- Seals the joint between two enclosure boxes, one above the other, against dust and water jets (IP65).
- Lies in a groove round a rectangular opening. At the groove's floor the inner line is 153 x 97 mm (corner radius 2) and the outer line 163.8 x 107.8 mm (radius about 7.5). The groove is 4.5 mm deep.
- The neighbouring box has a flat rib, 2.4 mm wide, over the middle of the groove. When the boxes touch, the rib's top is level with the groove's edge, 4.5 mm above its floor.
- Wedged connectors pull the boxes together by hand, so the seal must yield easily.
- It must stay in place while a box is carried and mounted.
- 20,000 a year.

The rib stops 4.5 mm above the groove's floor, so the seal's free height sets the squeeze. At 6.5 mm it is pressed by 2 mm, or 31%. It stands 2 mm proud before the boxes meet, enough to take up small differences between the frames.

Polyurethane foam yields at a force that hand-fitted connectors can supply. The seal is made as an endless loop, since a butt joint would be a leak path, and is bonded into the groove so that it cannot drop out on the wall.

The section is 5.3 mm wide, 0.1 mm clear of the nominal groove line on each side. Both top edges are rounded to 2.3 mm. That leaves a narrow crown under the rib and gives the foam room to spread sideways as it is pressed.

The model, in CadQuery:

```python
"""Top seal."""

import cadquery as cq

HALF_X = 110
MOUTH = 35
MOUTH_Z = (9, 103)
LIP, BEAD, BEAD_H = 1.5, 5.5, 6.5


def loop(half, out, height):
    """The outline that runs round a flange opening, so far outside it."""
    y0, y1 = MOUTH_Z[0] - out, MOUTH_Z[1] + out
    return (
        cq.Workplane("XY", origin=(0, (y0 + y1) / 2, 0))
        .rect(2 * (half - MOUTH + out), y1 - y0)
        .extrude(height)
        .edges("|Z")
        .fillet(max(1, out + 0.5))
    )


half = HALF_X

seal = (
    loop(half, LIP + BEAD - 0.1, BEAD_H)
    .cut(loop(half, LIP + 0.1, BEAD_H))
    .faces(">Z")
    .edges()
    .fillet(2.3)
)

result = seal
```
